A push rod drives a robot's upper arm. At each end, a pin fixed in the rod carries the bearings of the next link; design that pin.

Datum is the face of the rod's boss. Behind it the boss is 34 mm thick, with a 50 mm bore open at both ends and chamfered 0.8 mm at the datum. In front, from 3 to 65 mm, lies the link's eye. It holds a lip seal for a 60 mm shaft, at 6 to 14 mm, and two 30208 taper bearings, 40 mm bore, whose inner rings span 15 to 58.5 mm. A KM8 nut, M40 x 1.5, with a tab washer sets their preload. The cover's inside is at 74 mm.

The rod's force acts midway between the bearings, 36.75 mm out: 22.5 kN at work, 57 kN at the drive's peak, reversing every cycle. The pin must not work loose. Production: 600 a year.

Reversing force on an overhung pin is the problem here, so the pin is turned from quenched and tempered 42CrMo4 and ground.

The shank is 50.06 mm, 0.06 tight in the bore, and goes in cold. It is 30 mm long in a 34 mm boss, so a washer behind can pull the collar against the boss with an M16 screw.

The 60 mm collar is 15 mm long. It is the seal's running surface and the bearings' shoulder in one. The seat beyond is 40.02 mm, followed by a relief and the nut's thread, with a slot for the tab. The end stops 3.25 mm short of the cover.

At 57 kN the seat's root bends with 57 x 21.75 / 6.28 = 197 MPa, and the shank at the boss with 171. Both shoulders have 0.8 mm fillets, since the highest stresses lie there.

CAD program (CadQuery, mm):

```python
"""Push rod pin."""

import cadquery as cq

LEAD = 0.8                                     # lead-in at the shank's end
BEARING_FIT = 0.02
PITCH = {3: 0.5, 4: 0.7, 5: 0.8, 6: 1, 8: 1.25, 10: 1.5, 12: 1.75, 14: 2, 16: 2}
CORE = {3: 2.5, 4: 3.3, 5: 4.2, 6: 5, 8: 6.8, 10: 8.5, 12: 10.2, 14: 12, 16: 14}
RUN_OUT = 2                                    # pitches drilled beyond a thread
POINT = 0.3                                    # a 118 degree drill's point, in diameters
SMALL = dict(t=19.75)                          # taper roller bearing 30208
SEAL_60 = dict(d=60)
KM8 = dict(d=40, pitch=1.5, h=9, washer=1.25, tab=6, slot=2.5)                    # with tab washer MB8
PIN_SHANK_L = 30
PIN_COLLAR_L = 15
PIN_FILLET = 0.8
PUSH_PIN = dict(shank=50, fit=0.06, m=16, thread=30)
ROD_SLEEVE = 4
ROD_RINGS = (PIN_COLLAR_L + SMALL["t"], PIN_COLLAR_L + SMALL["t"] + ROD_SLEEVE)      # backs of the two outer rings
ROD_NUT_Z = ROD_RINGS[1] + SMALL["t"]


def turned(*points):
    """A round body about Z from the (radius, z) corners of its half section."""
    return cq.Workplane("XZ").polyline(points).close().revolve(360, (0, 0, 0), (0, 1, 0))


def tapped(m, depth, z):
    """The room of a blind tapped hole going up from z."""
    floor = z + depth + RUN_OUT * PITCH[m]
    return turned(
        (0, z),
        (m / 2, z),
        (m / 2, z + depth),
        (CORE[m] / 2, z + depth),
        (CORE[m] / 2, floor),
        (0, floor + POINT * CORE[m]),
    )


def nut_end(nut, shoulder, z):
    """The bearing seat of a pin from its shoulder, the relief and the threaded end; the nut's washer lies on z."""
    seat, thread = (nut["d"] + BEARING_FIT) / 2, nut["d"] / 2
    relief, end = thread - 0.8 * nut["pitch"], nut_tip(nut, z)
    return [
        (seat, shoulder),
        (seat, z - 3),
        (relief, z - 3),
        (relief, z + 1),
        (thread, z + 1),
        (thread, end - nut["pitch"]),
        (thread - nut["pitch"], end),
        (0, end),
    ]


def nut_tip(nut, z):
    return z + nut["washer"] + nut["h"] + 2


def tab_slot(nut, z):
    width = nut["tab"] + 0.2
    return (
        cq.Workplane("YZ")
        .workplane(offset=nut["d"] / 2 - nut["slot"])
        .center(0, z + 20)
        .slot2D(38 + width, width, 90)
        .extrude(5)
    )


def rod_pin_profile(pin):
    shank, collar = (pin["shank"] + pin["fit"]) / 2, SEAL_60["d"] / 2
    return [
        (0, -PIN_SHANK_L),
        (shank - LEAD, -PIN_SHANK_L),
        (shank, -PIN_SHANK_L + LEAD),
        (shank, 0),
        (collar - 0.4, 0),
        (collar, 0.4),
        (collar, PIN_COLLAR_L - 1.2),
        (collar - 1.2, PIN_COLLAR_L),
        *nut_end(KM8, PIN_COLLAR_L, ROD_NUT_Z),
    ]


pin = PUSH_PIN

body = turned(*rod_pin_profile(pin))
for z, d in ((0, pin["shank"]), (PIN_COLLAR_L, KM8["d"])):
    r = d / 2 + 1
    corner = cq.selectors.BoxSelector((-r, -r, z - 0.1), (r, r, z + 0.1), boundingbox=True)
    body = body.edges(corner).fillet(PIN_FILLET)

result = (
    body
    .cut(tapped(pin["m"], pin["thread"], -PIN_SHANK_L))
    .cut(tab_slot(KM8, ROD_NUT_Z))
)
```
